- Carries 600 A through the wall of an earthed SF6 tank, inside a cast epoxy bushing.
- Datum: the tank's outer face, outward positive. The wall lies from -6 to 0 mm and has a 65 mm hole.
- The epoxy runs from -100 to +106 mm. It is 62 mm in diameter at the wall and tapers to 39.9 mm at the outer tip.
- Outer end, flush with the tip at +106 mm: cable elbow to IEEE 386, with a 5/8-11 stud entering 22 mm.
- Inner end at -108 mm: a flat copper bar at least 36 mm wide, whose M12 bolt enters 21 mm.
- 15.5 kV system, 95 kV impulse.
- Gas at up to 1.5 bar pushes the conductor outward.
- Air from -30 to +40 °C, plus the heat of the load.
- 2,400 are needed yearly.

The job is to carry 600 A and stay fixed in the resin. A bar of 6101-T6 aluminium, 31.75 mm in diameter, does it at low current density: beside the outer thread 594 mm² remain, or 1.0 A/mm². Copper would weigh over three times as much for no need, and its expansion is further from that of epoxy.

The bar is turned, 214 mm long. Its middle is waisted to 28 mm between -8 and +8 mm, with tapers 4 mm long. The waist locks the bar endwise against gas pressure and bolt pull. It also sits exactly where the bar passes the earthed wall, and so thickens the epoxy there from 15 to 17 mm. Tapers avoid sharp steps in the electric field.

Two milled flats, 28 mm apart, from -85 to -45 mm, key the bar against turning. Tightening the bolt or the elbow's stud puts about 70 N m on it, which the bond with the resin takes alone if the bar is round all along. That is only 0.2 MPa of shear while the bond is whole, but if heat and cold loosen it, a round bar can turn and let gas leak along it. The flats press on the resin with 47 MPa at most, which cast epoxy bears, and leave more metal than there is beside the outer thread. Their ends run out in tapers 4 mm long, like the waist's, and the blunt edges that are left are brushed round. The flats only stop the turning: keeping the gas in is still up to the bond. The resin fills them as it is cast, and the bushing's designer is asked to draw the same flats and tapers in its bore.

Each thread is 7 mm deeper than its screw reaches, so neither can bottom before the joint is tight. The joint faces are silver-plated, because bare aluminium grows an insulating oxide.

The model, in OpenSCAD:

```openscad
// Bushing conductor.

$fn = 96;

COLLAR_H = 25;
CONE_L = 81;
CONE_THREAD = 15.875;
CONE_THREAD_L = 29;
CONDUCTOR_D = 31.75;
CONDUCTOR_IN = 108;

CONE_TOP = COLLAR_H + CONE_L;
CONDUCTOR = [
    [CONDUCTOR_D, -CONDUCTOR_IN],
    [CONDUCTOR_D, -12],
    [28, -8],
    [28, 8],
    [CONDUCTOR_D, 12],
    [CONDUCTOR_D, CONE_TOP]
]; // waisted to key it in the resin
KEY_FLATS = 28; // across the two flats
KEY_Z = [-85, -45];
KEY_TAPER = 4; // beyond each end of the flats, as steep as the waist's

eps = 0.01;

// A profile of [diameter, z] revolved about z.
module turn(profile) {
    rotate_extrude()
        polygon([for (p = profile) [p[0] / 2, p[1]]]);
}

// What is milled off to leave two flats, which key the bar against turning.
module key_flats() {
    outside = CONDUCTOR_D - KEY_FLATS / 2; // twice as far out as the flat is deep, so the tapers run on clear of the bar
    for (a = [-90, 90])
        rotate([90, 0, a])
            linear_extrude(height = CONDUCTOR_D, center = true)
                polygon([
                    [KEY_FLATS / 2, KEY_Z[0]],
                    [outside, KEY_Z[0] - 2 * KEY_TAPER],
                    [outside, KEY_Z[1] + 2 * KEY_TAPER],
                    [KEY_FLATS / 2, KEY_Z[1]]
                ]);
}

difference() {
    turn(concat([[0, -CONDUCTOR_IN]], CONDUCTOR, [[0, CONE_TOP]]));

    key_flats();

    translate([0, 0, CONE_TOP - CONE_THREAD_L])
        cylinder(d = CONE_THREAD, h = CONE_THREAD_L + eps);

    translate([0, 0, -CONDUCTOR_IN - eps])
        cylinder(d = 12, h = 28 + eps);
}
```
